Twelve of these hold a press's ground table plate down on its welded tube frame, six along each side.

Requirements:
- It sits on the inner flat face of a 60.3 mm square steel tube, with its top level with the tube's top. The tube's corners have a 6 mm radius, so the flat begins 6 mm below that.
- An M10 screw comes down through the table plate, 10.8 mm inward from that face, and reaches 17.3 mm below the plate's underside.
- The screw can't be held from below with a spanner.
- All twelve tops must lie in one plane, or the plate bends when it is screwed down.
- Allow 1,000 N downward on any one, at worst at its inner end.
- 72 a year.

A plain steel block welded to the tube does this. I laser cut it, 36 x 40 mm, from 19 mm plate. Welding pulls such pieces out of line, so they go on slightly proud; all twelve are then faced together to 18 mm and tapped. That gives the common plane without any packing.

The M10 thread runs right through. At 18 mm it uses the screw's full 17.3 mm, and no nut is needed. The tube's round corner leaves only the lug's lower 12 mm against the flat, so the groove above is filled with weld before facing. With 1,000 N at the inner end, 36 mm from the tube, and those 12 mm alone counted, the root sees 36,000 / (40 × 12² / 6) = 37.5 MPa, far below the 235 MPa at which mild steel yields. The length leaves 25 mm of seat inward of the screw's axis.

The part in CadQuery (millimetres):

```python
"""Table lug.

The origin lies on the screw's axis, in the lug's underside. The tube's face is at x = LUG_EDGE, and the lug reaches from it towards -x.
"""

import cadquery as cq

LEAD_IN = 0.4
TUBE = 60.325
LEG_X = 415
LUG_T = 18
LUG_X, LUG_W, LUG_L = 374, 40, 36
LUG_EDGE = LEG_X - TUBE / 2 - LUG_X

lug = (
    cq.Workplane("XY", origin=(LUG_EDGE - LUG_L / 2, 0, 0))
    .box(LUG_L, LUG_W, LUG_T, centered=(True, True, False))
    # Tapped or reamed right through.
    .faces(">Z")
    .workplane(origin=(0, 0, 0))
    .cskHole(10, 10 + 2 * LEAD_IN, 90)
)

result = lug
```
